Design the foot ring that joins a kiosk's leg to its base plate.

The leg is a steel tube, 60 mm outside, whose end passes through the ring and 10 mm into the plate. The plate is 25 mm steel with four M8 threads on an 88 mm circle about the tube's axis, at 45 degrees to the front. Socket cap screws with 13 mm heads go in from above. Two upright steel ribs, 6 mm thick, stand on the ring in front of and behind the tube and reach 52 mm from its axis; they are welded to ring and tube.

The joint carries 86 N m of bending from any side. The leg must stand square: the deck rests 549 mm above the plate. A cover hides the ring. Yearly need: 80.

A flat ring of S235 welds readily to the steel tube and can be laser cut with its holes. The bore is 60.3 mm, a close slip over the tube.

The outside is 110 mm. That leaves 3 mm beyond the ribs for their weld and 4.5 mm beyond the screw heads. On the inner side, the heads stay 7.5 mm from the tube, which leaves room for the fillet weld. The four holes are 9 mm, for M8.

With 86 N m prying about the ring's edge, a push along a diagonal is the worst. The one far screw then carries about 530 N, and the edge across from it presses on the plate with about 1190 N. That edge lies 25 mm from the tube wall, so over a strip 50 mm wide a thickness of 7 mm sees about 73 MPa, under a third of the 235 MPa at which S235 yields. The screw's lever is only 14 mm, and it bends the ring less.

Welding pulls a ring out of flat. An error of 0.1 mm across 110 mm would move the deck 0.5 mm, so the ring is cut from 8 mm plate, and after welding its underside is faced square to the tube, down to 7 mm.

The model, in CadQuery:

```python
"""Post flange."""

import cadquery as cq

CLEAR = {3: 3.4, 4: 4.5, 6: 6.6, 8: 9}  # clearance holes by thread
POST_D = 60
FLANGE_D, FLANGE_T, FLANGE_CIRCLE = 110, 7, 88

result = (
    cq.Workplane("XY")
    .circle(FLANGE_D / 2)
    .circle(POST_D / 2 + 0.15)
    .polarArray(FLANGE_CIRCLE / 2, 45, 360, 4)
    .circle(CLEAR[8] / 2)
    .extrude(FLANGE_T)
)
```
